Fruit pickers hang full buckets in steel rings behind a carrier's tray. Each ring touches a cross rail and needs an arm on either side to carry it. Datum: the rail's rear face at mid-height.

- Rail: steel tube, 40 mm high, with 3 mm walls. Its corners are rounded to 6 mm, which leaves 28 mm of the rear face flat.
- Ring: 355 mm outside, 40 mm high, of 5 mm steel strip. Its top edge is level with the datum, and its middle lies 177.5 mm behind it.
- Neighbouring rings leave 45 mm between them, which two arms share.
- A full bucket weighs 20 kg; allow three times that for jolts, shared by two arms.
- The bucket's rim overhangs the ring. Fingers reach under it, so nothing may stand above the ring's top edge from 65 mm behind the rail.
- Hands brush past; rain.
- 180 arms a year.

A flat strip on edge is stiffest in the direction the bucket pulls and takes little of the gap between rings. I laser-cut it from 5 mm S235, the ring's own thickness, which suits the weld between them.

With jolts each arm carries 300 N at 177.5 mm, or 53 N m. At the rail the arm is 40 mm deep, with a section modulus of 1,333 mm³, so the stress is 40 MPa. The weld has less: only the flat 28 mm of the rail's face counts. A fillet on each side with a throat of 2.5 mm gives 653 mm³ and 82 MPa, about a third of the yield strength of S235.

The ring hangs 20 mm lower than the rail, so the arm is cranked. It starts at the rail's full height, so that the weld can use all of the rail's flat face. Between 20 and 65 mm its top edge slopes down to the ring's level, and from there it runs flush with the ring, leaving the fingers' room free. It ends 20 mm past the ring's middle, so the weld can lie on both sides of the point of contact. Corners are rounded and the cut edges brushed to 0.3 mm.

CAD program (build123d, mm):

```python
"""Ring arm, lying on its side: x runs back from the rail's rear face, and y runs up from the rail's mid-height."""

from build123d import *

EDGE_BREAK = 0.3  # brushed by hand onto the cut edges of the sheets that hands meet; with edge=0 a piece is as the laser leaves it
RAIL_TUBE = (20, 40, 3)
RAIL_Z = 565
RING_D = 355
RING_HIGH = 40
RING_T = 5
RING_TOP = 565
RING_ARM_CRANK, RING_ARM_PAST = (20, 65), 20  # a side arm drops from the rail to the ring between these distances, and runs so far past the ring's middle


def outline(*corners):
    """A face through the corners; a third number rounds that corner."""
    area = sum(a[0] * b[1] - a[1] * b[0] for a, b in zip(corners, corners[1:] + corners[:1]))
    with BuildSketch() as face:
        Polygon(*[c[:2] for c in corners[:: 1 if area > 0 else -1]], align=None)
        for c in corners:
            if len(c) > 2:
                fillet(face.vertices().sort_by_distance((c[0], c[1], 0))[0], c[2])
    return face.sketch


def cut_edges(sheet, thick, holes=False):
    """Where a sheet's two faces meet the cuts round its outline and windows and, if asked for, its round holes."""
    through = {e for e in sheet.edges().filter_by(GeomType.LINE) if abs(e.length - thick) < 0.001}
    cuts = [f for f in sheet.faces() if through & set(f.edges()) and 2 * f.area < thick * f.outer_wire().length]
    rims = [e for f in cuts for e in f.edges() if e not in through and (holes or not e.is_closed)]
    return [e for e in rims if rims.count(e) == 1]


edge = EDGE_BREAK

half, reach, (start, end) = RAIL_TUBE[1] / 2, RING_D / 2 + RING_ARM_PAST, RING_ARM_CRANK
top = RING_TOP - RAIL_Z
with BuildPart() as arm:
    extrude(outline((0, half), (start, half, 10), (end, top, 10), (reach, top, 5), (reach, top - RING_HIGH, 5), (start, top - RING_HIGH, 10), (0, -half)), RING_T / 2, both=True)
    if edge:
        chamfer(cut_edges(arm.part, RING_T), edge)

result = arm.part
```
